Please design the front end of a small stepper motor, 30,000 a year. It bolts to the customer's plate, carries the front bearing and closes the stator. Measure from the mounting face into the motor.

- Plate: 42 mm square, M3 screws on a 31 mm square reaching 4 mm in, bore for a 22 mm pilot (up to 0.05 under), 2 mm high.
- Bearing: 16 x 5 mm, from 2.95 to 7.95 mm, free to slide. A wave spring 15.6 mm across, 2.3 mm high, pushes it back with 18 N.
- Stator: starts at 9 mm, bore 26 H5. The rotor starts at 10.95 mm and runs with a 0.05 mm radial gap.
- End turns in their frame: 3.8 mm high on the stator's face, from 14.3 mm off the axis out to an octagon 38.2 mm across flats.
- Four M3 screws on the same 31 mm square come from behind, to 4.8 mm.
- Shaft: 5 mm.

The bearing takes 40 N sideways. Up to 18 W of heat leaves through this piece. Dry indoor dust.

The 0.05 mm rotor gap rules this piece. A ring of 26.01 mm, 1 mm long, presses into the stator's bore and stays 0.95 mm clear of the rotor. Ring, joint face and 16 H6 bearing seat are cut in one chucking, so they share an axis.

Die-cast aluminium A380 carries the heat to the plate and pays at this volume. The sides have 1.5° draft, and 0.4 mm is left on the faces to be machined.

The seat's floor lies at 0.65 mm, which gives the spring its 2.3 mm. A 7.2 mm hole passes the shaft. The octagonal recess is 5.5 mm deep, 1.7 mm more than that frame needs, and leaves side walls of 1.5 mm at the joint.

Each M3 hole is tapped right through and serves both screws: the customer's from the front, ours from behind with 4.2 mm of thread. The recess leaves only 0.9 mm beside these threads, the thinnest place. The pilot is turned to 21.98 mm, inside its band.

The model, in build123d:

```python
"""Front cap. Painted as cast, then machined."""

import math
from build123d import *

FRAME = 42  # NEMA 17
BOLT_SQUARE = 31  # NEMA 17: four M3
CAP_CORNER_D = 54
FRONT_CAP = 9
SHEET, STATOR_SHEETS = 0.5, 56
STACK = STATOR_SHEETS * SHEET
STACK_END = FRONT_CAP + STACK
CAST_DRAFT = 1.5
CORE_DRAFT, CAST_FILLET = 3, 0.8
STOCK = 0.4  # left on cast faces that are machined
LEAD_IN = 0.3
M3 = 3
TIE_HOLES = [(x * BOLT_SQUARE / 2, y * BOLT_SQUARE / 2) for x, y in ((1, 1), (-1, 1), (-1, -1), (1, -1))]
POLES = 8
BORE = 26
CORE_SHEETS = 23
CORE = CORE_SHEETS * SHEET
MAGNET = 1.5
COLLAR = MAGNET + 0.05
ROTOR = 2 * CORE + COLLAR
ROTOR_SETBACK = 1.5  # from the stack's rear end; the wider gap to a centring ring is in front, where the three stacks, each within half a sheet, add up
ROTOR_END = STACK_END - ROTOR_SETBACK
ROTOR_START = ROTOR_END - ROTOR
BEARING_D = 16
BEARING_W = 5
SEAT_D = 16.005  # H6
SPACER = 3
FRONT_BEARING_Y = ROTOR_START - SPACER - BEARING_W
WAVE_FITTED = 2.3
PILOT_D, PILOT = 21.98, 2  # NEMA 17 pilot: 22, to 0.05 under
RELIEF_D, RELIEF, PILOT_ROOT = 32.2, 0.5, 0.5
RUN_OUT = 0.2  # pilot and centring rings are turned this far past the face beside them
NOSE_RECESS_D, NOSE_RECESS, NOSE_CHAMFER = 15.2, 0.8, 0.5
NOSE_DISC_D, NOSE_GROOVE = 14.2, 0.3
SHAFT_HOLE_D = 7.2
MARK_D, MARK, MARK_AT = 2.6, 0.2, (0.9, 5.4)  # the ejector's print
MOUNT_CHAMFER_D = 3.7
RING_D, RING_BORE, RING = BORE + 0.01, 21, 1  # centres the cap without play: a light press in two sheets of the honed bore
RECESS = 19.5  # from the axis to the flats of the winding recess
FRONT_RECESS_DEPTH = 5.5
FRONT_SEAT_FLOOR = FRONT_BEARING_Y - WAVE_FITTED
LOW = (Align.CENTER, Align.CENTER, Align.MIN)


def slope(degrees):
    return math.tan(math.radians(degrees))


def ring_of(points):
    """The body that an (r, z) outline sweeps about z; a third number rounds that corner."""
    with BuildPart() as ring:
        with BuildSketch(Plane.XZ) as section:
            Polygon(*[p[:2] for p in points], align=None)
            for r, z, radius in (p for p in points if len(p) > 2):
                fillet(section.vertices().sort_by_distance((r, z, 0))[0], radius)
        revolve(axis=Axis.Z)
    return ring.part


def octagon(flat):
    with BuildSketch() as sketch:
        RegularPolygon(flat, POLES, major_radius=False, rotation=180 / POLES)
    return sketch.sketch


def frame_block(start, end, inset=0):
    """The outside of the cap: full size at z = end, drafted toward z = start."""
    with BuildPart() as block:
        with BuildSketch(Plane.XY.offset(end)):
            Rectangle(FRAME - 2 * inset, FRAME - 2 * inset)
        extrude(amount=start - end, taper=CAST_DRAFT)
        corner = CAP_CORNER_D / 2 - inset
        add(ring_of([(0, start), (corner - (end - start) * slope(CAST_DRAFT), start), (corner, end), (0, end)]), mode=Mode.INTERSECT)
    return block.part


def cast_inside(length, depth, seat_floor, seat_mouth):
    """In the cap being built: the winding recess, and the hub with its centring ring and cored bearing pocket."""
    parting, floor, top, lean = length + STOCK, length - depth, length + RING + STOCK, slope(CORE_DRAFT)
    with BuildPart(mode=Mode.PRIVATE) as recess:
        extrude(Pos(0, 0, parting) * octagon(RECESS), amount=floor - parting, taper=CAST_DRAFT + 0.5)
        fillet([edge for edge in recess.edges() if edge.center().Z < parting - 0.1], CAST_FILLET)
    add(recess.part, mode=Mode.SUBTRACT)
    rim = RING_D / 2 + STOCK
    root = rim + (top - floor) * slope(CAST_DRAFT)
    add(ring_of([(0, floor - 0.1), (root + 1, floor - 0.1), (root + 1, floor), (root, floor, CAST_FILLET), (rim, top), (0, top)]))
    seat, ring = BEARING_D / 2 - STOCK, RING_BORE / 2
    add(ring_of([(0, seat_floor + STOCK), (seat - (seat_mouth - seat_floor) * lean, seat_floor + STOCK, CAST_FILLET), (seat, seat_mouth),
                 (ring - (top - seat_mouth) * lean, seat_mouth, CAST_FILLET), (ring, top), (0, top)]), mode=Mode.SUBTRACT)


def turn_inside(length, seat_floor, seat_mouth):
    """In the cap being built: joint face, centring ring and bearing seat, all cut in one chucking."""
    ring, seat, top = RING_D / 2, SEAT_D / 2, length + RING
    add(ring_of([(ring, length - RUN_OUT), (ring + 2, length - RUN_OUT), (ring + 2, length), (FRAME, length), (FRAME, top + 1), (0, top + 1), (0, seat_floor), (seat, seat_floor), (seat, seat_mouth - LEAD_IN),
                 (seat + 2 * LEAD_IN, seat_mouth + LEAD_IN), (seat + 2 * LEAD_IN, top), (ring - LEAD_IN, top), (ring, top - LEAD_IN)]), mode=Mode.SUBTRACT)


def make_front_casting():
    mouth, groove, disc = FRONT_BEARING_Y + BEARING_W, NOSE_RECESS + NOSE_GROOVE - PILOT, NOSE_RECESS - PILOT - STOCK
    hole, pilot = SHAFT_HOLE_D / 2 - STOCK, PILOT_D / 2 + STOCK
    with BuildPart() as cap:
        add(frame_block(-STOCK, FRONT_CAP + STOCK))
        # the relief in the face, and the pilot that stands in it
        add(ring_of([(0, -STOCK), (RELIEF_D / 2 + 0.1, -STOCK), (RELIEF_D / 2 - 0.1, RELIEF), (0, RELIEF)]), mode=Mode.SUBTRACT)
        add(ring_of([(0, -PILOT), (pilot - 0.05, -PILOT), (pilot + 0.1, RELIEF, PILOT_ROOT), (pilot + 1, RELIEF), (pilot + 1, RELIEF + 0.1), (0, RELIEF + 0.1)]))
        # the recess in the pilot, with a groove round its floor
        add(ring_of([(0, -PILOT), (NOSE_RECESS_D / 2 + 0.05, -PILOT), (NOSE_RECESS_D / 2 - 0.05, groove), (NOSE_DISC_D / 2 + 0.03, groove),
                     (NOSE_DISC_D / 2 - 0.03, disc), (0, disc)]), mode=Mode.SUBTRACT)
        with Locations((*MARK_AT, disc)):
            Cone(MARK_D / 2 + 0.1, MARK_D / 2 - 0.05, STOCK + MARK, align=LOW, mode=Mode.SUBTRACT)
        cast_inside(FRONT_CAP, FRONT_RECESS_DEPTH, FRONT_SEAT_FLOOR, mouth)
        with Locations((0, 0, disc)):
            Cone(hole - 0.2, hole, FRONT_SEAT_FLOOR + STOCK - disc, align=LOW, mode=Mode.SUBTRACT)
    return cap.part


pilot, recess, floor = PILOT_D / 2, NOSE_RECESS_D / 2, NOSE_RECESS - PILOT
with BuildPart() as cap:
    add(make_front_casting())
    turn_inside(FRONT_CAP, FRONT_SEAT_FLOOR, FRONT_BEARING_Y + BEARING_W)
    Cylinder(SHAFT_HOLE_D / 2, FRONT_CAP, mode=Mode.SUBTRACT)
    # mounting face and pilot
    add(ring_of([(pilot - 2 * LEAD_IN, -PILOT - LEAD_IN), (pilot, LEAD_IN - PILOT), (pilot, RUN_OUT), (pilot + 1, RUN_OUT), (pilot + 1, 0),
                 (FRAME, 0), (FRAME, -PILOT - LEAD_IN)]), mode=Mode.SUBTRACT)
    # floor and mouth of the recess
    add(ring_of([(0, floor), (recess - 0.1, floor), (recess - 0.1, NOSE_CHAMFER + 0.1 - PILOT), (recess + NOSE_CHAMFER, -PILOT), (0, -PILOT)]), mode=Mode.SUBTRACT)
    # M3 through: mounting screws from the front, tie screws from behind
    with Locations(Plane.XY.reverse()):
        with Locations(*TIE_HOLES):
            CounterSinkHole(M3 / 2, MOUNT_CHAMFER_D / 2, FRONT_CAP, counter_sink_angle=90)

result = cap.part
```
